- Carries a small petrol engine, with a gearbox and pump hung on its shaft end, on four rubber mounts.
- Datum: centre of the mounts, x toward the machine's left, y rearward. Mounts at x ±167.5, y ±174 mm. Each is 30 mm across with a 22 mm spigot, and a second rubber clamps from above.
- Engine feet: four M8 bolts at x 62 and 138, y -96 and +66 mm.
- The engine's feet must stand 66 mm above the faces of the lower rubbers, so that the pump clears the ground.
- Mass carried: about 35 kg, the pump end toward -x; engine vibration, kerbs.
- Oil, fuel, rain. 2,000 a year.

The feet and the mounts lie at two levels, 66 mm apart. Flat plate on welded legs would put eight or more welds in a vibrating part. One pressing does it without any: a laser-cut blank of 5 mm S235 is formed to a shallow pan, then trimmed and pierced.

The pan's flat top takes the engine, and its sides lean 30 degrees from upright, which eases the draw. Inside radii are 15 mm at the top edge and 10 at the foot, two to three times the thickness.

Trimming leaves four legs that run out to the mounts. The two toward the pump are the longest, and narrow from about 80 to 65 mm. Metal between the legs would only add mass. A trim straight down through the leaning sides would leave a 30 degree knife edge about 130 mm long on each long side, where hands reach under for the engine bolts. So a laser with a tilting head cuts these two edges square to the sheet, and comes back upright as it runs into the legs, where no edge is sharper than about 45 degrees. All trimmed edges are then rounded to 0.5 mm.

The 22 mm holes locate on the rubber spigots, and the engine holes are 9 mm for M8. All are pierced after forming, so the draw cannot shift them. Paint finishes it.

The model, in CadQuery:

```python
"""Engine deck. x and y run from the centre of the mounts; z = 0 is the flat top, 66 mm above the lower rubbers' faces."""

import math
import cadquery as cq

SIDES = (-1, 1)  # the cart's right, its left
CLEAR = {5: 5.5, 6: 6.6, 8: 9, 10: 11, 16: 17}
RAIL = (25, 50, 2, 4)
RAIL_X = 167.5
RAIL_Z = 305
RAIL_TOP = RAIL_Z + RAIL[1] / 2
DAMPER_Y, DAMPER_SPAN, DAMPER_T, DECK_T, DECK_Z, DECK_SLOPE, SHAFT_HEIGHT = -346, 174, 9, 5, 405, 30, 106
DECK_DROP, DAMPERS = DECK_Z - RAIL_TOP - DAMPER_T - DECK_T, [(s * RAIL_X, t * DAMPER_SPAN) for s in SIDES for t in SIDES]
DAMPER_SPIGOT = 22
DECK_TOP = (40, 330, 230, 45)  # middle, length, width, corner
DECK_HALF = [(-104, -52, 40), (-214, -172, 26), (-168, -218, 26), (-62, -128, 40), (105, -128, 30), (142, -202, 26), (200, -202, 26), (180, -60, 60)]
ENGINE = (25, DAMPER_Y, DECK_Z + SHAFT_HEIGHT)
ENGINE_FEET = [(x, y) for x in (37, 113) for y in (-96, 66)]
DECK_OUTLINE = DECK_HALF + [(x, -y, r) for x, y, r in DECK_HALF[::-1]]
DECK_EDGE = [(-60, 25, 30), (100, 25, 30), (109, 60, 5), (-75, 60, 5)]  # the square cut on a long side: x, distance down the slope, corner
DECK_HOLES = [(ENGINE[0] + x, y) for x, y in ENGINE_FEET]


def outline(points):
    """A polygon; a third number rounds that corner."""
    corners = [p[:2] for p in points]
    sketch = cq.Sketch().polygon(corners + corners[:1])
    for x, y, r in points:
        sketch = sketch.vertices(cq.selectors.NearestToPointSelector((x, y, 0))).fillet(r).reset()
    return sketch


def deck_form(inset):
    """The pressed pan's top face, or its underside, as a solid."""
    middle, length, width, corner = DECK_TOP
    grow = DECK_DROP * math.tan(math.radians(DECK_SLOPE)) - inset * math.tan(math.radians(45 - DECK_SLOPE / 2))
    foot = -DECK_DROP - inset
    base = cq.Sketch().rect(length + 2 * grow, width + 2 * grow).vertices().fillet(corner + grow).reset()
    pan = (
        cq.Workplane("XY", origin=(middle, 0, foot))
        .placeSketch(base)
        .extrude(DECK_DROP, taper=DECK_SLOPE)
        .faces(">Z")
        .edges()
        .fillet(20 - inset)
    )
    flange = cq.Workplane("XY", origin=(-290, -270, -DECK_DROP - 30)).box(600, 540, 30 - inset, centered=False)
    return (
        pan.union(flange)
        .edges(cq.selectors.BoxSelector((-280, -200, foot - 0.01), (280, 200, foot + 0.01)))
        .fillet(10 + inset)
    )


blank = cq.Workplane("XY", origin=(0, 0, 1)).placeSketch(outline(DECK_OUTLINE)).extrude(-DECK_DROP - DECK_T - 1)
damper_holes = cq.Workplane("XY").pushPoints(DAMPERS).circle(DAMPER_SPIGOT / 2).extrude(-DECK_DROP - DECK_T)
engine_holes = cq.Workplane("XY").pushPoints(DECK_HOLES).circle(CLEAR[8] / 2).extrude(-DECK_T)

# Cuts a long side's edge square to the sheet, and runs out into the legs. Trimmed edges are then rounded to 0.5.
square_cut = (
    cq.Workplane("XY", origin=(0, 0, 1))
    .placeSketch(outline(DECK_EDGE))
    .extrude(-DECK_T - 2)
    .rotate((0, 0, 0), (1, 0, 0), DECK_SLOPE - 90)
    .translate((0, DECK_TOP[2] / 2, 0))
)

deck = (
    deck_form(0)
    .cut(deck_form(DECK_T))
    .intersect(blank)
    .cut(damper_holes)
    .cut(engine_holes)
    .cut(square_cut)
    .cut(square_cut.mirror("XZ"))
)

result = deck
```
